- The last turning piece of a painting robot: spray guns are bolted to it and changed weekly by hirers.
- Front to ISO 9409-1-31.5-4-M5: pilot Ø40 h7, recess Ø20 H7, four M5 threads and one Ø5 H7 pin hole on Ø31.5.
- Gun adapters need 5 mm of free pilot length.
- Behind: a reducer's output face with a Ø16 spigot, 1.5 mm high, and three M4 threads, 7 mm deep, on Ø29 at 0°, 180° and 270°. That face lies 5 mm down a Ø40.2 opening in the fixed housing.
- Load: a 5 kg gun with its centre of mass 150 mm ahead; 23 Nm peak about the axis and 29 Nm across it.
- Overspray and solvent.
- 200 a year.

Weekly gun changes wear threads, so the flange is steel C45; aluminium threads would strip sooner. It is round but for its holes, and is turned, drilled, tapped and reamed, then plated all over with chemical nickel, 0.01 mm thick. Blackening would keep rust off only while the steel is oiled, and solvent washes the oil away. The sizes in the model hold over the nickel: before plating, the pilot is turned 0.02 mm smaller, both recesses and the pin hole are cut 0.02 mm larger, and the M5 threads are tapped 0.04 mm over size on the pitch diameter, as the nickel builds up on their sloping flanks.

The Ø40 pilot is the whole outside, since the housing's 40.2 mm opening leaves room for nothing wider. Thickness is 11 mm: 5 mm down the opening and 6 mm free for the adapter. A Ø16 recess at the back centres it on the reducer.

Three M4 screws of class 12.9 hold it; those of class 8.8 would yield at the 4.5 Nm below. Their heads are sunk below the front, so a gun adapter lies flat. At 23 Nm each sees 23 / 0.0145 / 3 = 530 N, against about 840 N of friction when tightened to 4.5 Nm. The pin hole takes the free place at 90°, and the M5 threads, 8 mm deep, lie at 45° between the screws. A Ø6 hole runs through the centre.

The model, in CadQuery:

```python
"""Tool flange."""

import math
import cadquery as cq

DRILL_POINT = 140

# Sizes hold over the chemical nickel, 0.01 thick: fits are cut 0.02 clear of them, and threads 0.04 on the pitch diameter
TOOL_THICK = 11
EDGE = 0.4
SCREW_R = 29 / 2
SEAT = 4.5  # under the face
RING_R = 31.5 / 2

# (radius, z): up the outside, then down the inside
points = [
    (20 - EDGE, 0),
    (20, EDGE),
    (20, TOOL_THICK - EDGE),
    (20 - EDGE, TOOL_THICK),
    (10 + EDGE, TOOL_THICK),
    (10, TOOL_THICK - EDGE),
    (10, TOOL_THICK - 3),
    (3 + EDGE, TOOL_THICK - 3),
    (3, TOOL_THICK - 3 - EDGE),
    (3, 2 + EDGE),
    (3 + EDGE, 2),
    (8, 2),
    (8, EDGE),
    (8 + EDGE, 0),
]

part = cq.Workplane("XZ").polyline(points).close().revolve(360, (0, 0, 0), (0, 1, 0))

# M4 screws with sunk heads
part = (
    part.faces(">Z")
    .workplane(origin=(0, 0, 0))
    .pushPoints([(SCREW_R, 0), (-SCREW_R, 0), (0, -SCREW_R)])
    .cboreHole(4.5, 7.4, SEAT)
)

# M5 threads, 8 deep, drilled through
part = (
    part.faces(">Z")
    .workplane(origin=(0, 0, 0))
    .polarArray(RING_R, 45, 360, 4)
    .cboreHole(4.2, 5, 8)
)

# Dowel hole, reamed 7 deep
core = 5 - 0.2
tip = core / 2 / math.tan(math.radians(DRILL_POINT / 2))
dowel = (
    cq.Workplane("XZ", origin=(0, RING_R, TOOL_THICK))
    .polyline([(0, 0.5), (2.5, 0.5), (2.5, -7), (core / 2, -7), (core / 2, -8.2), (0, -8.2 - tip)])
    .close()
    .revolve(360, (0, 0, 0), (0, 1, 0))
)

result = part.cut(dowel)
```
